A servo motor has a bare encoder board at its back. Close it in against dust, splash (IP65) and carrier knocks.

Datum is the end shield's rear face; heights run rearward, x and y from the shaft axis. The shield's rim is 68 mm in diameter and 4.2 high, with a 1.5 mm O-ring in a groove of root diameter 66, 1.2 to 3.2 high. M3 threads: (21,35.5), (-35.5,21), (-21,-35.5), (35.5,-21). M4 screw heads, 7 in diameter and 2 high: (-21,35.5), (-35.5,-21), (21,-35.5), (35.5,21). M6 bolt heads, 10 in diameter, must pass at (±31.8,±31.8).

The board is 44 in diameter; its parts reach 17.9 high. The lead leaves along +x, 11.5 high, in a rubber outlet with an 8.6 neck, 8.1 long, and a face 13.6 wide that lies from 7.6 to 18 high.

Room: 80 x 80, 33 high. 20,000 a year.

Splash and knocks call for one closed piece, so square base and round cap are moulded together in glass-filled nylon, 21 mm high. The cap is 68 mm in diameter with 2 mm walls; its ceiling clears the board's parts by 1.1 mm.

The bore over the rim is about 68.4 mm. That leaves 1.2 mm for the 1.5 mm cord, a squeeze of 20 %, and a chamfered mouth leads the ring in.

The base is 7.5 mm high. Its corners are cut back to 39.6 mm from the axis, so a bolt head passes with 0.4 mm to spare. Notches open to the side clear the M4 heads. Pockets hollow out the four sides and leave a 1.6 mm skin, which avoids thick lumps there. Solid corners would be 5.4 mm thick between bore and cut-back and 5.3 mm between bore and M3 screw hole, beside 2 mm walls, so they would sink and could pull the sealing bore out of round. Each corner therefore has a pocket from below, about 2 mm wide and 5.5 mm deep, which leaves 1.8 mm at the bore and 1.6 mm outside. It follows the bore from the M4 notch to behind the M3 screw, where 1.5 mm is left at the hole, and stops 1.6 mm short of the notch and of the side's pocket. The thickest wall left at the bore is 3.4 mm, beside the top of the M4 notch.

A boss 14 mm wide gives the rubber outlet a flat face. Its hole, 7.9 mm, squeezes the neck; it lies across the mould's opening, so a slide forms it.

CAD program (CadQuery, mm):

```python
"""Encoder cover. The end shield's rear face, the datum, lies at z = 87; +z runs rearward."""

import math
import cadquery as cq

FLANGE = 80
FLAT, LEDGE = 24.5, 31.5                # half a flat between the corner channels; where a channel's floor meets its sides
SHIELD_END = 87
SQUARE_END = 94.5
CAP_END = 108
CAP_D, COVER_WALL = 68, 2
SCREW_OFF, SCREW_OUT = 21, 35.5         # body screws and cover screws, each set in a pinwheel
NOTCH_R = 3.9
NOTCH_TOP = 91.5
SHUT_OFF = 3                            # edges lean so far where the halves of a mould shut on each other
RIM_D = 68.4
GLAND_AT, GLAND_D = 98.5, 8
GLAND_BOSS = (14, 105)                  # width and end
tan = lambda degrees: math.tan(math.radians(degrees))
pinwheel = lambda x, y: [(x, y), (-y, x), (-x, -y), (y, -x)]
BODY_SCREWS, COVER_SCREWS = pinwheel(-SCREW_OFF, SCREW_OUT), pinwheel(SCREW_OFF, SCREW_OUT)


def outline(points):
    """A sketch through points (x, y), or (x, y, corner radius)."""
    sketch = cq.Sketch().polygon([p[:2] for p in points + points[:1]])
    for x, y, r in (p for p in points if len(p) > 2):
        sketch = sketch.reset().vertices(cq.selectors.NearestToPointSelector((x, y, 0))).fillet(r)
    return sketch.reset()


def turned(points):
    """A turned shape: points (diameter, z)."""
    section = outline([(p[0] / 2, *p[1:]) for p in points])
    return cq.Workplane("XZ").placeSketch(section).revolve(360, (0, 0, 0), (0, 1, 0))


def level(z, x=0, y=0):
    return cq.Workplane("XY", origin=(x, y, z))


def body_outline(z, inset=0):
    """The square with its four corner channels."""
    side, flat, ledge = FLANGE / 2 - inset, FLAT - inset, LEDGE - inset * tan(22.5)
    corner = [(side, flat, 1), (ledge, flat, 1.5), (flat, ledge, 1.5), (flat, side, 1)]
    return outline([(*pinwheel(x, y)[k], r) for k in range(4) for x, y, r in corner]).moved(cq.Location((0, 0, z)))


def head_notch():
    """A notch, open to the side, that clears the head of an M4 body screw."""
    x, y = BODY_SCREWS[0]
    return (
        level(SHIELD_END, x, y)
        .moveTo(-8, -NOTCH_R)
        .lineTo(0, -NOTCH_R)
        .threePointArc((NOTCH_R * math.sqrt(0.5), -NOTCH_R * math.sqrt(0.5)), (NOTCH_R, 0))
        .lineTo(NOTCH_R, 8)
        .lineTo(-8, 8)
        .close()
        .extrude(NOTCH_TOP - SHIELD_END, taper=SHUT_OFF)
    )


skin, inside = 1.6, CAP_D - 2 * COVER_WALL
hollow = [(32.4, 15.6), (34.8, 9.5), (36, 3), (36, -3), (34.6, -10.5), (31.4, -17.6), (FLANGE / 2 - skin, -17.6), (FLANGE / 2 - skin, 15.6)]
corner_hollow = [(19.2, 30.5), (23.3, 27.5), (26.9, 24), (29.4, 20.8), (30, 21.5), (30, 23.7), (23.4, 30.3), (19.2, 32.8)]  # along the bore, from behind the cover screw to the notch

cover = cq.Workplane("XY").placeSketch(body_outline(SHIELD_END), body_outline(SQUARE_END, 0.13)).loft()
cover = cover.union(turned([(0, SQUARE_END), (CAP_D + 0.2, SQUARE_END), (CAP_D - 0.2, CAP_END, 1.5), (0, CAP_END)]))

boss_in, boss_out = inside / 2 - 1, FLANGE / 2 - 0.2
boss = cq.Sketch().rect(boss_out - boss_in, GLAND_BOSS[0]).vertices().fillet(1).reset()
cover = cover.union(
    level(SQUARE_END, (boss_in + boss_out) / 2).placeSketch(boss).extrude(GLAND_BOSS[1] - SQUARE_END, taper=0.6)
)

cover = cover.cut(turned([
    (0, SHIELD_END), (RIM_D + 1, SHIELD_END), (RIM_D + 0.04, SHIELD_END + 0.8), (RIM_D - 0.06, SQUARE_END - COVER_WALL), (inside + 0.2, SQUARE_END - COVER_WALL),
    (inside - 0.2, CAP_END - COVER_WALL, 1), (0, CAP_END - COVER_WALL),
]))

pockets = [
    level(SHIELD_END).polyline(pocket).close().extrude(SQUARE_END - COVER_WALL - SHIELD_END, taper=1)
    for pocket in (hollow, corner_hollow)
]
for k in range(4):
    for tool in (*pockets, head_notch()):
        cover = cover.cut(tool.rotate((0, 0, 0), (0, 0, 1), 90 * k))

cover = cover.cut(level(SHIELD_END).pushPoints(COVER_SCREWS).circle(3.4 / 2).extrude(SQUARE_END - SHIELD_END, taper=0.6))
cover = cover.cut(
    cq.Workplane("YZ", origin=(CAP_D / 2 - COVER_WALL - 1, 0, GLAND_AT)).circle((GLAND_D - 0.1) / 2).extrude(10, taper=-0.5)
)

result = cover
```
